In a percolating urn, a small heated well in the tank's floor boils water and drives it up a riser tube. This part stands on the well, holds the riser upright and lets cold water in. Heights are from the top of the well's flange.

- Well: 40 across, 23.5 deep, with its mouth rounded by 2.2; flange 72 across.
- Riser: stainless tube, 10 across, permanently joined, its lower end at -17.5.
- A loose stainless washer, 30 by 10.6 and 0.5 thick, slides on the riser. It rests at -12.5 and must rise 2 to shut the inlet when steam pushes.
- The basket with wet grounds bears down on the riser: up to 15 N.
- It is lifted out by hand for washing, so no fastening to the well.
- Boiling water, coffee, scale.
- 20,000 a year.

The washer needs a flat face to shut against, 2 mm above its free top: -12.5 + 0.5 + 2 = -10. So this is a shallow dish that hangs 10 mm into the well, with a rim 64 mm across that lies on the well's flange.

The dish is 39.4 mm across, 0.3 mm clear all round. That centres the riser, and still lifts out when scaled. The 2 mm radius under the rim clears the well's rounded mouth, so the rim lies flat.

Four 4 mm inlets sit on a radius of 10.5 mm. They end 12.5 mm from the axis, inside the washer's 15 mm edge even when it shifts by its 0.3 mm of play. Together they open 50 mm².

The material is 0.6 mm 304, which bears boiling coffee and can be welded to the riser in its 10.1 mm hole. One draw forms it, then it is trimmed and pierced.

The model, in OpenSCAD:

```openscad
// Pump foot.

$fn = 96;

WELL_D = 40;
RISER_HOLE = 10.1;
PUMP_T = 0.6;
PUMP_D = 64;
PUMP_DEPTH = 10;
INLET_D = 4;
INLET_R = 10.5;
INLETS = 4;
WALL_R = WELL_D / 2 - 0.3 - PUMP_T;
BEND_R = 2;
OUTER_BEND_R = BEND_R + PUMP_T;

// Centres of the bends at the floor and at the flange
FLOOR_BEND = [WALL_R - BEND_R, OUTER_BEND_R - PUMP_DEPTH];
FLANGE_BEND = [WALL_R + OUTER_BEND_R, -BEND_R];

function arc(centre, r, from, to, steps = $fn / 4) = [
    for (i = [0 : steps])
        let (a = from + (to - from) * i / steps)
            centre + r * [cos(a), sin(a)]
];

// The upright section of the formed sheet
module section() {
    polygon(concat(
        [[0, PUMP_T - PUMP_DEPTH]],
        arc(FLOOR_BEND, BEND_R, -90, 0),
        arc(FLANGE_BEND, OUTER_BEND_R, 180, 90),
        [[PUMP_D / 2, PUMP_T], [PUMP_D / 2, 0]],
        arc(FLANGE_BEND, BEND_R, 90, 180),
        arc(FLOOR_BEND, OUTER_BEND_R, 0, -90),
        [[0, -PUMP_DEPTH]]
    ));
}

module foot() {
    rotate_extrude($fn = 192)
        section();
}

module riser_hole() {
    cylinder(h = 30, d = RISER_HOLE, center = true);
}

module inlets() {
    for (i = [0 : INLETS - 1])
        rotate([0, 0, i * 360 / INLETS])
            translate([INLET_R, 0, 0])
                cylinder(h = 30, d = INLET_D, center = true);
}

difference() {
    foot();
    riser_hole();
    inlets();
}
```
